This bed carries the long axis of a dispensing robot. Datum: top face, on the front rail's centre line at mid-length; u toward the motor, v rearward, in mm.

- Posts below, u ±200 to ±230: M8 threads at u ±215, v −17, 13, 43, 73.
- Two rails, 15 wide, 330 long, at v 0 and 66: M3 every 40 from u −140 to 140. They must lie parallel.
- Motor below, 56.4 square, axis (168, 31.85), mounting face 5.5 under the top; pilot 38.1, M5 on a 47.14 square.
- Idler fork, 24 wide, u −187 to −139, v 31.85, foot 4 under the top, slides ±2. M4 at u −178, v 31.85 ±7. Its jack anchor stands on the top, u −202 to −192: M4 at u −197, v 31.85 ±7.
- Sensor: M3 at u 98, v −27 and −20; lead at (83, −23.5). Stops: M4 at u ±128, ±136, v −23.5.
- Cover on edges v −32 and 88: M4 at u ±61, ±183, 5 down.
- Load: front rail 650 N down, rear rail 560 N up.
- 200 yearly.

Two rails must stay parallel while one is pressed down and the other lifted, so both seats should come from one set-up. I mill the bed from aluminium 6061, 460 × 120 × 12 mm, and 14 mm over the rails' shoulders, so it starts as 16 mm plate. The underside is cut first, then the top with both seats.

Each rail is pushed against a shoulder 3 mm wide and 2 mm high on its outer side. The shoulders set the rails, and the screws only clamp them.

From below, a 58 mm square pocket takes the motor and leaves a 5.5 mm web with a 38.2 mm bore for the pilot. From above, a slot 24.2 mm wide and 4 mm deep guides the idler fork. It is 57 mm long, which leaves room for the ±2 mm of adjustment.

Between the rails, a pocket of 250 × 44 mm, 8 mm deep, saves about 0.24 kg. It stops short of the motor and the fork.

The part in FreeCAD (millimetres):

```python
"""X bed."""

import math
import FreeCAD as App
import Part
from FreeCAD import Vector

UP = Vector(0, 0, 1)
DOWN = Vector(0, 0, -1)
BOTH = (-1, 1)

PITCH = {3: 0.5, 4: 0.7}
TAP_DRILL = {3: 2.5, 4: 3.3}
CLEARANCE = {8: 9}
SHEET = 1.21
LEAD_IN = 0.4
X_TRAVEL = 220
OVERRUN = 2  # from the end of travel to the buffer
HOUSING_L = 460
HOUSING_D = 120
CELL = 30
UPRIGHT_Y = (HOUSING_L - CELL) / 2
SLOT_X = [CELL * (k + 0.5) for k in range(4)]
X_BED_T, X_BED_POCKET = 12, (250, 44, 8, 8)  # long, wide, corner, deep
RAIL_W = 15
RAIL_PITCH = 40
RAIL_GRIP = 5.5
X_RAIL_L = 330
X_RAIL_X = 32
X_RAIL_GAUGE = 66
BAR_V = 16.5  # half width of what rides on a rail
SHOULDER_W, SHOULDER_H = 3, 2  # the datum edge that a rail or block is pushed against
MOTOR_WEB, MOTOR_POCKET, MOTOR_BORE = 5.5, 58, 38.2  # NEMA 23 face
PULLEY_TEETH = 20
CLAMP_T = 5
BELT_BACK_V = BAR_V + CLAMP_T
IDLER_ROUND = 60
FORK_W = 24
FORK_NOSE = 7
FORK_TAIL = 41
FORK_ADJUST = 4
FORK_SINK = 4
ANCHOR_U = -51
LANE_V = -23.5
DOG_L = 26
SENSOR_TAB_T = 4.5
SENSOR_HOLE, SENSOR_DROP = 9, -27  # from the sensor

BELT_PITCH = 3
BELT_BACK = 0.8  # outside the pitch line
PULLEY_R = PULLEY_TEETH * BELT_PITCH / (2 * math.pi)
IDLER_R = IDLER_ROUND / (2 * math.pi)

# Places along the axis (u) and across it (v)
MOTOR_U, MOTOR_V = 168, BELT_BACK_V + BELT_BACK + PULLEY_R
FORK_U, FORK_V = -146, BELT_BACK_V + BELT_BACK + IDLER_R
HOME_U = X_TRAVEL / 2  # of the dog
X_RAILS = (0, X_RAIL_GAUGE)


def block(x, y, z):
    """A box; each side is a span (from, to) or a width about 0."""
    spans = [side if isinstance(side, tuple) else (-side / 2, side / 2) for side in (x, y, z)]
    return Part.makeBox(*[abs(b - a) for a, b in spans], Vector(*[min(span) for span in spans]))


def drill(points, d, depth, way=DOWN):
    return [Part.makeCylinder(d / 2, depth, Vector(*point), way) for point in points]


def seat(point, d, depth):
    """A fitted hole with a lead-in."""
    lead_in = Part.makeCone(d / 2 + LEAD_IN, d / 2, LEAD_IN, Vector(*point), UP)
    return drill([point], d, depth, UP) + [lead_in]


def thread(points, m, engaged, way=DOWN):
    """A blind thread, with room for the tap's lead and the chips."""
    depth = math.ceil(2 * (engaged + 1.6 * PITCH[m])) / 2
    return drill(points, m, depth, way) + drill(points, TAP_DRILL[m], depth + 2 * PITCH[m], way)


def pocket(u, v, top, length, width, radius, depth):
    box = Part.makeBox(length, width, depth, Vector(u - length / 2, v - width / 2, top - depth))
    corners = [e for e in box.Edges if e.BoundBox.ZLength > depth / 2]
    return box.makeFillet(radius, corners)


def shoulder(along, v, side):
    """A datum edge at v, with its metal toward side; it stands on the bed."""
    return block(along, (v, v + side * SHOULDER_W), (0, SHOULDER_H))


bed = block(HOUSING_L, (-X_RAIL_X, HOUSING_D - X_RAIL_X), (-X_BED_T, 0))
shoulders = [shoulder(X_RAIL_L, v + side * RAIL_W / 2, side) for side, v in zip(BOTH, X_RAILS)]
bed = bed.multiFuse(shoulders).removeSplitter()

# The motor's face
cuts = [pocket(MOTOR_U, MOTOR_V, -MOTOR_WEB, MOTOR_POCKET, MOTOR_POCKET, 7, X_BED_T - MOTOR_WEB)]
cuts += seat((MOTOR_U, MOTOR_V, -MOTOR_WEB), MOTOR_BORE, MOTOR_WEB)
motor_screws = [(MOTOR_U + a * 47.14 / 2, MOTOR_V + b * 47.14 / 2, 0) for a in BOTH for b in BOTH]
cuts += drill(motor_screws, 5, MOTOR_WEB)

# The fork's pocket, and threads for tensioner, end stops and sensor
cuts.append(pocket(FORK_U + (FORK_NOSE - FORK_TAIL) / 2, FORK_V, 0,
                   FORK_NOSE + FORK_TAIL + FORK_ADJUST + 5, FORK_W + 0.2, 2.5, FORK_SINK))
fork_screws = [(FORK_U - 32, FORK_V + side * 7, 0) for side in BOTH]
anchor_screws = [(FORK_U + ANCHOR_U, FORK_V + side * 7, 0) for side in BOTH]
reach = DOG_L / 2 + OVERRUN
ends = [(HOME_U + reach, 1), (HOME_U - X_TRAVEL - reach, -1)]  # under each buffer's tip, and the way from the dog
end_screws = [(u + way * x, LANE_V, 0) for u, way in ends for x in (3, 11)]
cuts += drill(fork_screws + anchor_screws + end_screws, 4, X_BED_T)
sensor_screws = [(HOME_U - 12, LANE_V + side * 3.5, 0) for side in BOTH]
cuts += thread(sensor_screws, 3, 10 - SENSOR_TAB_T)

cuts.append(pocket(0, X_RAIL_GAUGE / 2, 0, *X_BED_POCKET))

# Rails
count = int((X_RAIL_L - 12) // RAIL_PITCH) + 1
rail_screws = [((k - (count - 1) / 2) * RAIL_PITCH, v, 0) for v in X_RAILS for k in range(count)]
cuts += thread(rail_screws, 3, 10 - RAIL_GRIP)

# Uprights below, and covers at both long sides
bed_screws = [(side * UPRIGHT_Y, x - X_RAIL_X, 0) for side in BOTH for x in SLOT_X]
cuts += drill(bed_screws, CLEARANCE[8], X_BED_T)
for side in BOTH:
    v = HOUSING_D / 2 + side * HOUSING_D / 2 - X_RAIL_X
    cover_screws = [(122 * (k - 1.5), v, -5) for k in range(4)]
    cuts += thread(cover_screws, 4, 8 - SHEET, Vector(0, -side, 0))

cuts += drill([(HOME_U + SENSOR_DROP, LANE_V, 0)], SENSOR_HOLE, X_BED_T)

for tool in cuts:
    bed = bed.cut(tool)

result = bed
Part.show(result)
```
